We need the piece that holds a hub motor's axle in its carrier and stops it from turning. The axle is 16 mm thick and lies in a slot, open downward, in the carrier's leg. Take the axle's centre, at the middle of the leg, as datum. The axle has a flat facing down, 7 mm below centre. The leg measures 30 mm along the axle and 46 mm across it, and its underside is 4.5 mm below centre. It has four M5 threads, at 8 mm each way along the axle and 15 mm each way across. The hub motor's face stands 23 mm from datum on one side. Peak wheel torque is 12 N m, in both directions; the robot's weight goes into the slot's closed end. Indoors, dry. 160 a year.

The flat stands 2.5 mm below the leg, so a plain plate pulled up by the four screws bears on the axle and never bottoms on the leg. I laser-cut it from S235, 32 by 46 mm with 3 mm corners, and drill four 5.5 mm holes.

Tightened to 3 N m, each M5 pulls about 3 kN, 12 kN in all. The flat is 7.7 mm wide, so the axle has to lift that force over 3.9 mm before it can turn. That takes 46 N m, against 12.

The thickness follows from bending between the screws. At 8 mm the middle of the plate sees about 230 MPa, just under the steel's 235. At 6 mm it would see about 410 and bend. So 3 N m is also the limit for tightening, and it belongs on the assembly sheet.

The part in CadQuery (millimetres):

```python
"""Axle clamp.

The origin is the middle of its underside, 15 mm below the axle's centre. X runs along the axle, Z up to its flat.
"""

import cadquery as cq

CLEAR = {3: 3.4, 4: 4.5, 5: 5.5, 6: 6.6, 8: 9, 10: 11}
CARRIER_T = 30
LEG_W = 46
CLAMP_T, CLAMP_SCREWS = 8, (16, 30)

result = (
    cq.Workplane("XY")
    .box(CARRIER_T + 2, LEG_W, CLAMP_T, centered=(True, True, False))
    .edges("|Z")
    .fillet(3)
    .faces(">Z")
    .workplane(origin=(0, 0, CLAMP_T))
    .rarray(*CLAMP_SCREWS, 2, 2)
    .hole(CLEAR[5])
)
```
